Design the link that joins a robot's head to its nodding drive. The head swings 30° each way.

Take the datum on the nodding axis, x along it, z up, in mm. The drive's output ring is 42 in diameter and faces +x at x = 22, 1.5 ahead of the drive's 60 mm case. It has twelve M3 threads, 8 deep, on a 32 circle, the first straight above the axis. Two 2 mm pins stand 2.5 out of it on the same circle, 135° either way from the top.

The head rests on this part with a flat bridge, 6 thick, its underside at z = 60. The bridge has two holes for M4 screws at x = 27, y = ±9; the screws are 16 long, on 0.8 mm washers.

A fixed neck cover, a dome centred on the datum, is 50 in inside radius and 53 outside. The link leaves it through a slot from x = 20 to 38, open 60° to front and rear of vertical.

Peak drive torque is 37 N m. Quantity: 100 a year.

The link has to stand in a narrow slot and still offer enough depth for two M4 threads. I make it an 8 mm plate with a thicker head, milled from 6061-T6 plate.

A 48 mm disc sits on the output ring. Its 42.05 mm recess, 1 mm deep, centres it, and two 2.05 mm reamed holes slide over the pins. Six countersunk M3 screws, in every second thread, keep the outer face flush.

Above the disc the plate narrows to 30 mm, which leaves room in the slot at both ends of the swing. If the whole 37 N m reached this neck, the stress would be 37,000 / (8 × 30² / 6) = 31 MPa, far below the alloy's yield.

The top 16 mm is 12 mm thick, from x = 21 to 33. That puts the M4 threads at its middle with 4 mm of metal on each side.

The model, in build123d:

```python
"""Head lever."""

from collections import namedtuple
from types import SimpleNamespace
from build123d import *

CUT = Mode.SUBTRACT


def block(x, y, z, mode=Mode.ADD):
    """A box between two values of each coordinate."""
    with Locations((sum(x) / 2, sum(y) / 2, sum(z) / 2)):
        Box(abs(x[1] - x[0]), abs(y[1] - y[0]), abs(z[1] - z[0]), mode=mode)


def outline(points, plane=Plane.XY):
    """A sketch through (u, v) corners; a third number rounds that corner."""
    with BuildSketch(plane, mode=Mode.PRIVATE) as sketch:
        with BuildLine():
            Polyline([p[:2] for p in points], close=True)
        make_face()
        for u, v, r in (p for p in points if len(p) > 2):
            fillet(sketch.vertices().sort_by_distance((u, v, 0))[0], r)
    return sketch.sketch


def turned(points, mode=Mode.ADD, at=Location()):
    """A profile of (diameter, z) corners revolved about z; a third number chamfers that corner."""
    corners = []
    for before, (d, z, *edge), after in zip([points[-1], *points], points, [*points[1:], points[0]]):
        here = Vector(d / 2, z)
        corners += [here + (Vector(p[0] / 2, p[1]) - here).normalized() * edge[0] for p in (before, after)] if edge else [here]
    revolve(outline([(c.X, c.Y) for c in corners], Plane(at * Plane.XZ.location)), Axis(at), mode=mode)


def rod(d, start, end, at=Location(), mode=Mode.ADD):
    with Locations(at * Pos(0, 0, (start + end) / 2)):
        Cylinder(d / 2, abs(end - start), mode=mode)


AGAINST_X = Rot(0, -90, 0)
DOWN = Rot(180, 0, 0)
SIDE = Plane.YZ
SLIP = 0.05
Screws = namedtuple("Screws", "head d length grip places")
Dowels = namedtuple("Dowels", "d length sunk places")  # a place lies on the face that the pin is pressed into, its z pointing out
THREAD_PITCH = {2: 0.4, 2.5: 0.45, 3: 0.5, 4: 0.7, 5: 0.8, 6: 1, 8: 1.25, 10: 1.5, 12: 1.75}
CLEARANCE = {2: 2.4, 2.2: 2.6, 2.5: 2.9, 2.9: 3.4, 3: 3.4, 4: 4.5, 5: 5.5, 6: 6.6, 8: 9, 10: 11}
COUNTERBORE = {2: 4.4, 2.2: 4.8, 2.5: 5, 2.9: 6.2, 3: 6, 4: 8, 5: 9.5, 6: 11, 8: 14, 10: 17}
SUNK_HEAD = 2.24  # ISO 10642, times the thread


def circle_of(count, d, at=Location(), start=0):
    return [at * Rot(0, 0, start + 360 * k / count) * Pos(d / 2, 0, 0) for k in range(count)]


def spots(points, z=0, at=Location(), turn=Location()):
    return [at * Pos(u, v, z) * turn for u, v in points]


def grid(us, vs):
    return [(u, v) for u in us for v in vs]


def both(v):
    return -v, v


def drill(places, profile):
    """One stepped hole of (diameter, z) corners at each place."""
    with BuildPart(mode=Mode.PRIVATE) as tool:
        turned([(0, profile[0][1]), *profile, *([(0, profile[-1][1])] if profile[-1][0] else [])])
    with Locations(*places):
        add(tool.part, mode=CUT)


def holes(places, d, depth):
    drill(places, [(d, 0), (d, -depth)])


def passes(screws, at=Location(), sink=0):
    """Clearance holes, with their countersinks, and counterbores `sink` high."""
    d, wide = CLEARANCE[screws.d], SUNK_HEAD * screws.d + 0.1
    if screws.head == "Sunk":
        head = [(round(wide + 0.05, 1), sink), (round(wide + 0.05, 1), (round(wide + 0.05, 1) - wide) / 2 + 0.05)] if sink else [(wide + 0.1, 0.1)]
        profile = [*head, (d, 0.05 - (wide - d) / 2)]
    else:
        profile = [(COUNTERBORE[screws.d], sink), (COUNTERBORE[screws.d], 0), (d, 0)] if sink else [(d, 0)]
    drill([at * p for p in screws.places], [*profile, (d, -screws.grip)])


def tapped(places, d, depth):
    """Blind threads, with the tap drill's run-on and point."""
    core, floor = d - THREAD_PITCH[d], depth + 2 * THREAD_PITCH[d]
    drill(places, [(d, 0), (d, -depth), (core, -depth), (core, -floor), (0, -floor - 0.18 * core)])


def mouths(screws, at=Location()):
    return [at * p * Pos(0, 0, -screws.grip) for p in screws.places]


def taps(screws, at=Location(), through=0):
    """The threads that these screws go into; pilot holes for tapping screws."""
    if screws.head == "Tapping":
        holes(mouths(screws, at), round(0.79 * screws.d, 1), through or screws.length - screws.grip + 1.5)
    elif through:
        holes(mouths(screws, at), screws.d, through)
    else:
        tapped(mouths(screws, at), screws.d, screws.length - screws.grip + 2 * THREAD_PITCH[screws.d])


def slip_bore(dowels):
    """The reamed hole that a pin slides into: its play takes up the error in the distance of two pins."""
    return dowels.d + (SLIP if dowels.d < 8 else 2 * SLIP)


def dowel_holes(dowels, at=Location(), pressed=False):
    """The reamed holes on one side of the face: the pins are tight below it, and slide into what lies above."""
    d, deep = (dowels.d, dowels.sunk) if pressed else (slip_bore(dowels), dowels.length - dowels.sunk + 0.5)
    drill([at * p * (Location() if pressed else DOWN) for p in dowels.places], [(d, 0), (d, -deep - 0.5), (0, -deep - 0.5 - 0.18 * d)])


PILOT = 1
FLANGE = 3.5
ARM_CORE = SimpleNamespace(name="Arm", tube=12, tube_bore=10, tube_head=13, shaft_bore=13, wave=18, front=(20, 27, 4), rear=(17, 23, 4), lip=0.8, seal=(16, 3),
                           brake_name="Arm brake", brake=(46, 9), holds=0.32, hub=16, fit=0.04, brake_circle=41, brake_screw=(2, 16), rings=(19, 23, 28), post=1.7, board=(46, 1.2), lead=(3, 21))
RING_T = 3
RING_GAP = 1.4
DOWEL_ANGLE = 135


def joint_size(**sizes):
    s = SimpleNamespace(**sizes)
    core = s.core
    s.spline_z = s.ring + s.cup
    s.housing_z = s.spline_z + s.spline
    s.stack_z = s.housing_z + core.front[2] + 1 + s.winding
    s.shield_z = s.stack_z + s.stack + s.winding + 0.7
    s.rear = s.shield_z + core.lip + core.rear[2]
    s.board_z = s.rear + core.brake[1] + core.post
    s.ring_z = s.board_z - RING_GAP
    s.shaft_end = s.ring_z - RING_T - 0.3
    count, d, length, engaged = s.stack_screw
    s.stack_screws = Screws("Cap", d, length, length - engaged, [p * DOWN for p in circle_of(count, s.circle, Pos(0, 0, s.housing_z + engaged - length), 15)])
    count, d, length = s.boss_screw
    s.boss_screws = Screws("Cap", d, length, s.boss[1], circle_of(count, s.boss_circle, Pos(0, 0, s.ring + s.boss[1])))
    s.board_screws = Screws("Cap", *core.brake_screw, s.board_z + core.board[1] - s.rear, circle_of(3, core.brake_circle, Pos(0, 0, s.board_z + core.board[1])))
    s.out_holes = [p * DOWN for p in circle_of(s.out[0], s.out[2], start=180 / s.out[0] * (s.out[0] == 8))]
    s.mount_holes = circle_of(s.mount[0], s.mount[2], Pos(0, 0, s.rear - FLANGE), s.mount[3])
    s.dowels = Dowels(*s.dowel, [Rot(0, 0, a) * Pos(s.out[2] / 2, 0, 0) * DOWN for a in both(DOWEL_ANGLE)])
    return s


SIZE_17 = joint_size(name="17", core=ARM_CORE, od=60, ring=9, face=42, out=(12, 3, 32), cup=6.5, spline=6, pitch=43.2, pilot=49, boss=(27, 2.5), boss_circle=20, boss_screw=(8, 3, 8),
                     circle=55, stack_screw=(8, 2.5, 20, 5), stator=50, stack=8, winding=4, air=35, rotor=26, mount=(8, 2.5, 55, 0),
                     dowel=(2, 6, 3.5), ratio=120, rated=19.5, peak=37, gear="short cup hollow component set 17, 27 N m on average", motor="50 x 8, bore 26, 48 V, 0.25 N m", grams=(70, 60, 52, 12, 30, 83, 32))


def output_screws(size, head, length, grip, keep=slice(None)):
    """The screws that hold a link on the output face."""
    return Screws(head, size.out[1], length, grip, [p * Pos(0, 0, grip) for p in size.out_holes[keep]])


PITCH_FACE = 22
PITCH_AT = Pos(PITCH_FACE, 0, 0) * AGAINST_X
LEVER_T, LEVER_HEAD, BRIDGE, WASHER = 8, (12, 16), (60, 66), (4.3, 9, 0.8)
PITCH_SCREWS = output_screws(SIZE_17, "Sunk", 12, LEVER_T - PILOT, slice(0, None, 2))
BRIDGE_SCREWS = Screws("Cap", 4, 16, BRIDGE[1] - BRIDGE[0] + WASHER[2], spots(grid([PITCH_FACE - PILOT + LEVER_HEAD[0] / 2], both(9)), BRIDGE[1] + WASHER[2]))

with BuildPart() as lever:
    with BuildSketch(SIDE.offset(PITCH_FACE - PILOT)):
        Circle(24)
        Polygon((-22, 9), (22, 9), (15, 34), (15, BRIDGE[0]), (-15, BRIDGE[0]), (-15, 34), align=None)
    extrude(amount=LEVER_T)
    block((PITCH_FACE - PILOT, PITCH_FACE - PILOT + LEVER_HEAD[0]), both(15), (BRIDGE[0] - LEVER_HEAD[1], BRIDGE[0]))
    rod(SIZE_17.face + SLIP, 0, PILOT, PITCH_AT, CUT)
    rod(12, -LEVER_T, 0, PITCH_AT, CUT)
    passes(PITCH_SCREWS, PITCH_AT)
    dowel_holes(SIZE_17.dowels, PITCH_AT)
    taps(BRIDGE_SCREWS)

result = lever.part
```
